- Job: takes a toothed belt's pull to a small gear shaft in a robot's wrist.
- Datum: outer face of the shaft's bearing; heights count outwards.
- Shaft: a hexagon 7.9 mm across flats, ending at 6.0 mm, with an M4 thread in its end.
- Bearing: the inner ring is 12 mm inside and 15.8 outside, and must be clamped. The outer ring must stay free.
- Round the bearing a fixed lip, 54 mm across and 21 mm inside, stands up to 1.5 mm. Round the lip a larger bearing, 65 mm across, ends level with the datum.
- Belt: HTD 5M, 5 mm pitch, 8 mm wide, running from 1 to 9 mm. The motor's pulley has 32 teeth and guides the belt's inner edge. Ratio 1.375.
- A cover's inner face is at 12.3 mm.
- Torque 0.95 N m rated, 2.1 peak, reversing.
- 300 a year.

There are only 12 mm between bearing and cover, so the pulley wraps round its neighbours. The ratio gives 44 teeth, 68.9 mm across. A ring-shaped recess, 58 mm across and 1.8 deep, swallows the fixed lip with 0.8 mm to spare. It leaves about 3 mm of metal under the belt's grooves.

In the middle a 14.6 mm collar stands 0.5 mm proud and presses on the bearing's inner ring only. From outside, a 16 mm pocket takes washer and screw head. Its floor is 0.5 mm beyond the shaft's end, so the screw clamps pulley and ring and does not bottom on the shaft.

That leaves 6 mm of hexagon to carry a torque that keeps reversing, about 34 MPa on the flats at peak. I therefore use the harder 7075-T6. A 1 mm rim guides the belt's outer edge.

CAD program (build123d, mm):

```python
"""Twist pulley. z counts outwards from the wrist's centre; the brief's datum, the bearing's outer face, lies at z = 71.5."""

import math
from typing import NamedTuple
from build123d import *

ADD = Mode.ADD
CUT = Mode.SUBTRACT
WAYS = {"+X": (1, 0, 0), "-X": (-1, 0, 0), "+Y": (0, 1, 0), "-Y": (0, -1, 0), "+Z": (0, 0, 1), "-Z": (0, 0, -1)}


def polar(radius, angle, centre=(0, 0)):
    return (centre[0] + radius * math.cos(math.radians(angle)), centre[1] + radius * math.sin(math.radians(angle)))


def ring(circle, count, start=0, centre=(0, 0)):
    """Evenly spaced spots on a bolt circle."""
    return [polar(circle / 2, start + 360 * k / count, centre) for k in range(count)]


def four(wide, high, centre=(0, 0)):
    """The corners of a rectangle."""
    return [(centre[0] + u * wide / 2, centre[1] + v * high / 2) for u, v in ((1, 1), (-1, 1), (-1, -1), (1, -1))]


class Bolts(NamedTuple):
    """A set of screws. The tapped face lies at level; the heads bear grip further toward way."""
    kind: str
    link: str
    way: str
    level: float
    spots: list
    grip: float
    body: str = ""


class Cycloid(NamedTuple):
    """A two-stage cycloidal reducer; heights count from its output face."""
    outer: float
    pilot: float
    output: float
    length: float
    flange: tuple
    circle: float
    module: float
    size: float


class Servo(NamedTuple):
    """A servo motor; stator, brake and encoder end so far behind its flange face."""
    square: float
    corner: float
    spigot: tuple
    circle: float
    hole: float
    flange: float
    shaft: tuple
    key: float
    stator: float
    brake: float
    encoder: float


SHOULDER = (150, 505)                   # J2: forward of J1, above the base face
LOWER_ARM, ELBOW_RISE, FOREARM, WRIST = 760, 200, 795, 100
FORE_ROOT = 300                         # from J3 to the forearm's root
WRIST_AT = FOREARM - FORE_ROOT
J3_AXIS, J4_AXIS, J5_AXIS = (0, LOWER_ARM), (0, ELBOW_RISE), (WRIST_AT, 0)
BIG = Cycloid(238, 202, 179, 104, (55, 80), 220, 1.25, 1)           # J1 and J2
SMALL = Cycloid(159, 135, 118, 68, (34, 50), 147, 0.8, 0.62)        # J3
CLUSTER = [(77, -28), (77, 28), (63, -11), (63, 11), (44, 0)]       # carrier bolts: radius, angle
MAIN_MOTOR = Servo(130, 165, (110, 6), 145, 9, 12, (24, 50), 8, 118, 147, 189)
ELBOW_MOTOR = Servo(130, 165, (110, 6), 145, 9, 12, (19, 35), 6, 66, 95, 139)
WRIST_MOTOR = Servo(60, 80, (50, 3), 70, 5.5, 7, (14, 22), 5, 68, 98, 120)
MAIN_GEAR = dict(hub=36, start=16, shoulder=60, teeth=106, end=122)  # from the motor's flange
ELBOW_GEAR = dict(hub=30, start=10, shoulder=44, teeth=61, end=72)
TWIST_MODULE, TWIST_PINION, TWIST_WHEEL = 1, 20, 72
BELT_PITCH = 5
BELT_CORD = 0.57
GROOVE_RADIUS, GROOVE_DEEP, PULLEY_WIDE = 1.6, 2.1, 9
BEND_BELT, BEND_TEETH = 775, (24, 24)
TWIST_BELT, TWIST_TEETH = 1000, (32, 44)
HEXAGON = 8
STUD_AT = (-220, 182)                                               # earth bolt
FOOT_THICK = 24
FOOT_HOLES = 335
BOX_FLOOR = 15
BASE_FLOOR = 26
J1_FACE = 139
WEB = 20
BOX_BACK = -311
PANEL = 4
CELL_BOX_AT = (-282, 27)
CELL_BOX_TOP = 188
BOARD, BOARD_LEVEL = (32, 130, 1.6), 160
BOARD_HOLES = four(22, BOARD[1] - 10)
MAIN_SOCKETS = {"encoder": (112, 70), "power": (54, 70)}
SOCKET_SCREWS = {"encoder": (32, 70), "power": (32, 83)}            # bulkhead housings of size 6B and 10B, EN 175301-801
EARTH_AT = (16, 32)
SHEET = 2
GASKET = 0.8
PANEL_FACE = BOX_BACK - GASKET - PANEL
RIM = (168, 187)
DECK_LEFT = 135
DECK_RIGHT = -253
DECK_TOP = 288
DECK_FLOOR = 204
J2_FACE = -155                                                      # the carrier's output face
MOTOR_GAP = 20                                                      # reducer to motor flange
J1_MOTOR, J2_MOTOR = J1_FACE + BIG.length + MOTOR_GAP, J2_FACE + BIG.length + MOTOR_GAP
SLEEVE_EXIT = (86, -219)
HUB = (J2_FACE - WEB, -113)
TOP_HUB = (-145, -110)
ARM_OUTSIDE = -255
CHANNEL_PAD = -198
CHANNEL_AT = -34
USER_PAD, USER_PAD_FACE = (CHANNEL_AT, 374), -154                   # for the user's equipment
J3_FACE, J3_MOTOR = TOP_HUB[1] + SMALL.flange[1], 0
NECK = (-64, 40)
NECK_RADIUS = 105
NECK_TOP = 80
BARREL_RADIUS, BARREL = 83, (140, FORE_ROOT - 2)
DRUM_FACE = -148
CAP_RIM = 5
SPOUT, SPOUT_ANGLE = (140, 122), 45                                 # where the sleeve enters the cap
CASE_BACK, CASE_FLANGE, CASE_SIDE, CASE_HALF = 53, 124, -48, 59
ROLL_APEX, ROLL_PLATE = 93, 12
ROLL_UNIT = dict(outer=142, output=118, sleeve=64, start=120, back=137, seat=152, seal=165, face=174)
NECK_SEAT = 268
TUBE_END = NECK_SEAT + 2
TIP_RADIUS = 59
FORE_RIGHT = -78
FORE_LEFT = 83
FORK = 65
CHEEK_LEFT = 73
SLIDE_RIGHT = -60
SLIDE_LEFT = 68
MOTOR_RISE, SLIDE_THICK, SLIDE_SCREWS = 77, 5, (81, 28)
SLIDE_WASHER = (4.3, 9, 0.8)                                                                        # ISO 7089, over the slides' slots
PULLEY_START, PULLEY_HUB = 4, 8                                     # from the motor's flange; hub with its rim
COVER_SCREWS = [(6, 20), (28, 96.5), (135, 115), (232, 110.5), (315, 93.5), (390, 77.5), (470, 60.5), (548.5, 6),
                (535, -36), (445, -43), (355, -21), (263, 1.5), (170, 9), (75, -14)]
WRIST_HALF = 64
WRIST_BACK = 46
WRIST_FACE = 86
RIGHT_EAR = 46
LOBE_CIRCLE = 138
FLANGE_CIRCLE = 56
BEND_UNIT = dict(outer=110, inner=86, back=31, floor=41, flange=11, hub=30, hub_face=62)
TWIST_UNIT = dict(back=63, flange=77, nose=102, carrier=90, sleeve=70, seat=60, bore=56)
COUNTER = -TWIST_MODULE * (TWIST_PINION + TWIST_WHEEL) / 2          # the countershaft, beside the bore
COUNTER_BEARING, COUNTER_LEVELS = (12, 28, 8), (17, 42)
INPUT_BEARING = (12, 24, 10)
PULLEY_RECESS = (58, 1.8)
MITRE_BACK = 15.5
PINION_RECESS = (12.5, 58)
ADAPTER_END = 170
ADAPTER_WALL = 151


def pulley_radius(teeth):
    return teeth * BELT_PITCH / (2 * math.pi) - BELT_CORD


def belt_span(length, teeth):
    """The centre distance at which a belt of this length is tight."""
    free = length - sum(teeth) * BELT_PITCH / 2
    step = 2 * (pulley_radius(teeth[1]) - pulley_radius(teeth[0]))
    return (free + math.sqrt(free ** 2 - 2 * step ** 2)) / 4


BEND_MOTOR_AT = (WRIST_AT - math.sqrt(belt_span(BEND_BELT, BEND_TEETH) ** 2 - MOTOR_RISE ** 2), MOTOR_RISE)
TWIST_MOTOR_AT = (WRIST_AT - math.sqrt(belt_span(TWIST_BELT, TWIST_TEETH) ** 2 - MOTOR_RISE ** 2), MOTOR_RISE)
ROLL_MOTOR_AT = (ROLL_APEX, ELBOW_RISE)


def clusters(unit):
    """The three groups of bolts between a reducer's cranks."""
    return [polar(r * unit.size, turn + angle) for turn in (30, 150, 270) for r, angle in CLUSTER]


TIE_SCREWS, TIE_REACH = 14, 24
TIES = {
    "base": ("base", "+Z", BASE_FLOOR + 2, (-149, 21), 70),
    "under head": ("head", "-Z", RIM[0], (-146, 42), 263),
    "box": ("head", "+Z", DECK_FLOOR + 6, (-92, -176), 340),
    "box exit": ("head", "-Y", -190, (SLEEVE_EXIT[0], 266), 90),
    "arm low": ("arm", "-Y", CHANNEL_PAD, (CHANNEL_AT, 350), 270),
    "arm high": ("arm", "-Y", CHANNEL_PAD, (CHANNEL_AT, 450), 90),
    "spout": ("elbow", "-Y", DRUM_FACE + 14, polar(TIE_REACH + 14, SPOUT_ANGLE, SPOUT), 180 + SPOUT_ANGLE),
    "drum": ("elbow", "-Y", -BARREL_RADIUS - 2, (200, 250), 270),
    "deck": ("head", "+Z", DECK_TOP + 6, (-22, 119), 0),
    "hoses": ("elbow", "-Z", -NECK_RADIUS - 3, (-12, 12), 6),
    "arm hoses": ("arm", "+Y", USER_PAD_FACE, USER_PAD, 235),
    "head hoses": ("head", "+Z", DECK_TOP - 2, (-66, 148), 155),
}
BOLTS = {
    "foot": Bolts("M16x45 hex", "base", "+Z", 0, four(FOOT_HOLES, FOOT_HOLES), FOOT_THICK + 3),
    "J1 carrier": Bolts("M12x40", "base", "-Z", J1_FACE, clusters(BIG), WEB),
    "J1 drain": Bolts("M8x10", "base", "-Z", J1_FACE - WEB, [(0, 62)], 0),
    "panel": Bolts("M5x12", "base", "-X", BOX_BACK, [(y, z) for y in (-137, -10, 137) for z in (13, 130)], PANEL + GASKET),
    "main sockets": Bolts("M3x8", "base", "-X", PANEL_FACE, [s for name, at in MAIN_SOCKETS.items() for s in four(*SOCKET_SCREWS[name], at)], 5),
    "small blank": Bolts("M4x6", "base", "-X", PANEL_FACE, four(56, 32, (-57, 97)), SHEET),
    "large blank": Bolts("M4x6", "base", "-X", PANEL_FACE, [(-36, 27), (-36, 60), (-104, 94), (-124, 38)], SHEET),
    "earth": Bolts("M4x6", "base", "+X", BOX_BACK - GASKET, [EARTH_AT], 2),
    "base earth": Bolts("M4x8 button", "base", "+Z", BOX_FLOOR, [(-280, 60)], 2),
    "stand earth": Bolts("M8x16", "base", "+Z", 0, [STUD_AT], 2),
    "cell lid": Bolts("M4x10 button", "base", "+Z", CELL_BOX_TOP, four(36, 182, CELL_BOX_AT), SHEET + GASKET),
    "board": Bolts("M3x8", "base", "+Z", BOARD_LEVEL, [(CELL_BOX_AT[0] + x, CELL_BOX_AT[1] + y) for x, y in BOARD_HOLES], BOARD[2]),
    "J1 case": Bolts("M10x40", "head", "-Z", J1_FACE + BIG.flange[1], ring(BIG.circle, 16, 11.25), BIG.flange[1] - BIG.flange[0]),
    "J1 motor": Bolts("M8x25", "head", "+Z", J1_MOTOR, ring(MAIN_MOTOR.circle, 4), MAIN_MOTOR.flange),
    "J1 gear": Bolts("M6x85", "head", "-Z", J1_MOTOR - MAIN_MOTOR.shaft[1], [(0, 0)], MAIN_GEAR["end"] - MAIN_MOTOR.shaft[1], "J1 rotor"),
    "J2 case": Bolts("M10x40", "head", "-Y", J2_FACE + BIG.flange[1], ring(BIG.circle, 16, 11.25, SHOULDER), BIG.flange[1] - BIG.flange[0]),
    "J2 motor": Bolts("M8x25", "head", "+Y", J2_MOTOR, ring(MAIN_MOTOR.circle, 4, 45, SHOULDER), MAIN_MOTOR.flange),
    "J2 gear": Bolts("M6x85", "head", "-Y", J2_MOTOR - MAIN_MOTOR.shaft[1], [SHOULDER], MAIN_GEAR["end"] - MAIN_MOTOR.shaft[1], "J2 rotor"),
    "J1 filler": Bolts("M8x10", "head", "+Z", J1_MOTOR, [polar(76, 45)], 0),
    "J2 filler": Bolts("M8x10", "head", "+Y", J2_MOTOR, [polar(76, 90, SHOULDER)], 0),
    "box lid": Bolts("M5x12", "head", "+Z", DECK_TOP, [(-14, -245), (-112, -245), (-170, -160), (-208, -40), (-190, 68), (-112, 122), (-100, -135)], SHEET + GASKET),
    "box side": Bolts("M5x12", "head", "-Y", DECK_RIGHT, [(-106, 214), (-92, 280), (8, 205), (8, 280), (120, 214), (121, 280)], SHEET + GASKET),
    "deck plate": Bolts("M5x12", "head", "+Y", DECK_LEFT, four(92, 34, (58, 258)), SHEET),
    "J2 carrier": Bolts("M12x40", "arm", "-Y", J2_FACE, clusters(BIG), WEB),
    "J2 drain": Bolts("M8x10", "arm", "-Y", HUB[0], [polar(62, 210)], 0),
    "J3 case": Bolts("M6x35", "arm", "-Y", TOP_HUB[1], ring(SMALL.circle, 16, 11.25, J3_AXIS), 22),
    "J3 drain": Bolts("M8x10", "arm", "-Y", TOP_HUB[0], [polar(40, 90, J3_AXIS)], 0),
    "arm cover": Bolts("M5x12", "arm", "-Y", ARM_OUTSIDE, [(-86, 285), (20, 285), (-86, 470), (16, 470)], SHEET),
    "chafe pad": Bolts("M4x6", "arm", "-Y", ARM_OUTSIDE, ring(44, 2, 0, (CHANNEL_AT, 526)), SHEET),
    "J3 carrier": Bolts("M8x30", "elbow", "+Y", J3_FACE, clusters(SMALL), 18),
    "J3 motor": Bolts("M8x25", "elbow", "+Y", J3_MOTOR, ring(ELBOW_MOTOR.circle, 4, 45), ELBOW_MOTOR.flange),
    "J3 filler": Bolts("M8x10", "elbow", "+Z", NECK_TOP, [(0, -13)], 0),
    "J3 gear": Bolts("M4x45", "elbow", "-Y", J3_MOTOR - ELBOW_MOTOR.shaft[1], [(0, 0)], ELBOW_GEAR["end"] - ELBOW_MOTOR.shaft[1], "J3 rotor"),
    "J4 unit": Bolts("M5x25", "elbow", "-X", ROLL_UNIT["seat"], ring(131, 8, 22.5, J4_AXIS), ROLL_UNIT["seat"] - ROLL_UNIT["back"]),
    "gear case": Bolts("M5x25", "elbow", "-X", BARREL[0], ring(154, 6, 30, J4_AXIS), BARREL[0] - CASE_FLANGE),
    "guide tube": Bolts("M4x10", "elbow", "-X", CASE_BACK, ring(66, 4, 45, J4_AXIS), 4),
    "J4 filler": Bolts("M6x8", "elbow", "+Z", ELBOW_RISE + CASE_HALF - 0.4, [(ROLL_APEX, -12)], 0),
    "J4 drain": Bolts("M6x8", "elbow", "-Z", ELBOW_RISE - CASE_HALF + 0.4, [(ROLL_APEX, -12)], 0),
    "J4 plate": Bolts("M5x20", "elbow", "-Y", CASE_SIDE, four(38, 100, ROLL_MOTOR_AT), ROLL_PLATE),
    "J4 motor": Bolts("M5x16", "elbow", "-Y", CASE_SIDE - ROLL_PLATE, ring(WRIST_MOTOR.circle, 4, 45, ROLL_MOTOR_AT), WRIST_MOTOR.flange),
    "cap": Bolts("M4x12", "elbow", "-Y", DRUM_FACE, [(149, 215), (200, 275), (284, 218), (284, 172), (222, 115)], CAP_RIM + GASKET),
    "user plate": Bolts("M4x10", "elbow", "+Y", NECK[1], [(110, 93), (196, 93), (209, 63), (150, 12), (110, 0)], SHEET + GASKET),
    "J4 tube": Bolts("M6x16", "fore", "+X", ROLL_UNIT["face"] - FORE_ROOT, ring(102, 8), 7),
    "forearm": Bolts("M6x50", "fore", "+X", TUBE_END - FORE_ROOT, ring(64, 8, 22.5), 40),
    "J5 output": Bolts("M5x16", "fore", "+Y", FORK, ring(70, 8, 22.5, J5_AXIS), CHEEK_LEFT - FORK),
    "J5 motor": Bolts("M5x12", "fore", "-Y", SLIDE_LEFT, ring(WRIST_MOTOR.circle, 4, 45, BEND_MOTOR_AT), WRIST_MOTOR.flange),
    "J6 motor": Bolts("M5x12", "fore", "+Y", SLIDE_RIGHT, ring(WRIST_MOTOR.circle, 4, 45, TWIST_MOTOR_AT), WRIST_MOTOR.flange),
    "J5 slide": Bolts("M4x12", "fore", "+Y", SLIDE_LEFT, four(*SLIDE_SCREWS, BEND_MOTOR_AT), SLIDE_THICK + SLIDE_WASHER[2]),
    "J6 slide": Bolts("M4x12", "fore", "-Y", SLIDE_RIGHT, four(*SLIDE_SCREWS, TWIST_MOTOR_AT), SLIDE_THICK + SLIDE_WASHER[2]),
    "left cover": Bolts("M4x12", "fore", "+Y", FORE_LEFT, COVER_SCREWS, 4),
    "right cover": Bolts("M4x10", "fore", "-Y", FORE_RIGHT, COVER_SCREWS, 4),
    "J5 unit": Bolts("M4x20", "wrist", "+Y", BEND_UNIT["floor"], ring(100, 8, 22.5), BEND_UNIT["flange"]),
    "J5 pulley": Bolts("M4x25", "wrist", "+Y", BEND_UNIT["hub_face"], ring(20, 3), 19, "J5 input"),
    "trunnion": Bolts("M4x10", "wrist", "-Y", -WRIST_HALF, [polar(19.5, a) for a in (60, 120, 240, 300)], 3.3),
    "J6 pulley": Bolts("M4x10 button", "wrist", "-Y", -77.5, [(0, 0)], 1.5, "J6 input"),
    "J6 pinion": Bolts("M4x10 button", "wrist", "+X", PINION_RECESS[1] - 0.5, [(COUNTER, 0)], 1.5, "J6 counter"),
    "counter clamp": Bolts("M4x10 button", "wrist", "+X", COUNTER_LEVELS[1] + COUNTER_BEARING[2], ring(36, 2, 90, (COUNTER, 0)), 1),
    "wrist cap": Bolts("M4x12", "wrist", "+X", WRIST_FACE, ring(LOBE_CIRCLE, 4, 45), 4),
    "J5 filler": Bolts("M6x8", "wrist", "+Z", TIP_RADIUS, [(0, 35)], 0),
    "J5 drain": Bolts("M6x8", "wrist", "-Z", -TIP_RADIUS, [(0, 35)], 0),
    "J6 filler": Bolts("M6x8", "wrist", "-Z", -RIGHT_EAR, [(4, COUNTER)], 0),
    "J6 drain": Bolts("M6x8", "wrist", "+Z", WRIST_HALF, [(58, -14)], 0),
    "J6 unit": Bolts("M3x20", "wrist", "+X", TWIST_UNIT["back"], [polar(56.5, angle) for angle in range(0, 360, 30) if angle % 180], TWIST_UNIT["flange"] - TWIST_UNIT["back"]),
    "J6 output": Bolts("M3x20", "tool", "-X", WRIST_FACE, ring(80, 8), 16),
    "adapter": Bolts("M4x10 bright", "tool", "+X", WRIST, ring(FLANGE_CIRCLE, 8, 22.5), 4),
    "gun": Bolts("M4x25", "tool", "-X", ADAPTER_END, ring(27, 4, 45), ADAPTER_END - ADAPTER_WALL),
    "torque arm": Bolts("M4x10 button", "wrist", "-X", WRIST_BACK, [(0, 44)], 4),
    **{f"{name} tie": Bolts("M4x8 button", link, way, level, ring(TIE_SCREWS, 2, heading + 90, at), SHEET)
       for name, (link, way, level, at, heading) in TIES.items()},
}


def plane(axis, level):
    """The sketch plane across an axis, with the two other coordinates in their order."""
    return {"X": Plane.YZ.offset(level), "Y": Plane.XZ.offset(-level), "Z": Plane.XY.offset(level)}[axis[-1]]


def outline(*corners):
    """A sketch through corners; a third number rounds that corner."""
    with BuildSketch() as sketch:
        Polygon(*[corner[:2] for corner in corners], align=None)
        for u, v, radius in (corner for corner in corners if len(corner) == 3):
            fillet(sketch.vertices().sort_by_distance((u, v, 0))[0], radius)
    return sketch.sketch


def discs(d, *spots):
    with BuildSketch() as sketch:
        with Locations(*(spots or [(0, 0)])):
            Circle(d / 2)
    return sketch.sketch


def hexagon(flats):
    with BuildSketch() as sketch:
        RegularPolygon(flats / 2, 6, major_radius=False)
    return sketch.sketch


def prism(sketch, axis, start, end, mode=ADD, taper=0):
    """Extrudes a sketch along an axis, from one level to another."""
    way = Vector(WAYS["+" + axis[-1]]) * math.copysign(1, end - start)
    faces = [face if face.normal_at().dot(way) > 0 else -face for face in (plane(axis, start) * sketch).faces()]
    extrude(faces, abs(end - start), dir=way, taper=taper, mode=mode)


def turned(*profile, at=Location(), mode=ADD):
    """Revolves a profile of (radius, height) about the z of a place."""
    revolve(at * (Plane.XZ * outline(*profile)), Axis.Z.located(at), mode=mode)


def stepped(*steps, lead=0.4, mode=ADD):
    """Revolves steps of (diameter, from, to) about z: a shaft, or with CUT a bore, with a lead-in at both ends."""
    points = [(d / 2, z) for d, start, end in steps for z in (start, end)]
    (r0, z0), (r1, z1), flare = points[0], points[-1], lead if mode == CUT else -lead
    if lead:
        points = [(r0 + flare, z0), (r0, z0 + lead), *points[1:-1], (r1, z1 - lead), (r1 + flare, z1)]
    turned((0, z0), *points, (0, z1), mode=mode)


def pulley_teeth(teeth, start, end):
    radius = pulley_radius(teeth)
    with BuildSketch() as grooves:
        with PolarLocations(radius, teeth):
            SlotOverall(2 * GROOVE_DEEP, 2 * GROOVE_RADIUS)
    prism(grooves.sketch, "Z", start, end, CUT)


INPUT_COLLAR = 14.6
PULLEY_TEETH = (PULLEY_START + PULLEY_HUB, PULLEY_START + PULLEY_HUB + PULLEY_WIDE)

(start, end), d = (z - SLIDE_RIGHT for z in PULLEY_TEETH), 2 * pulley_radius(TWIST_TEETH[1])
with BuildPart() as part:
    stepped((INPUT_COLLAR, MITRE_BACK - COUNTER + INPUT_BEARING[2], start), (d, start, end), (d + 4, end, end + 1), lead=0.3)
    prism(discs(16), "Z", 0.5 - BOLTS["J6 pulley"].level, end + 1, CUT)
    prism(discs(PULLEY_RECESS[0]) - discs(INPUT_COLLAR), "Z", start, start + PULLEY_RECESS[1], CUT)
    prism(hexagon(HEXAGON), "Z", 0, end, CUT)
    pulley_teeth(TWIST_TEETH[1], start, end)

result = part.part
```
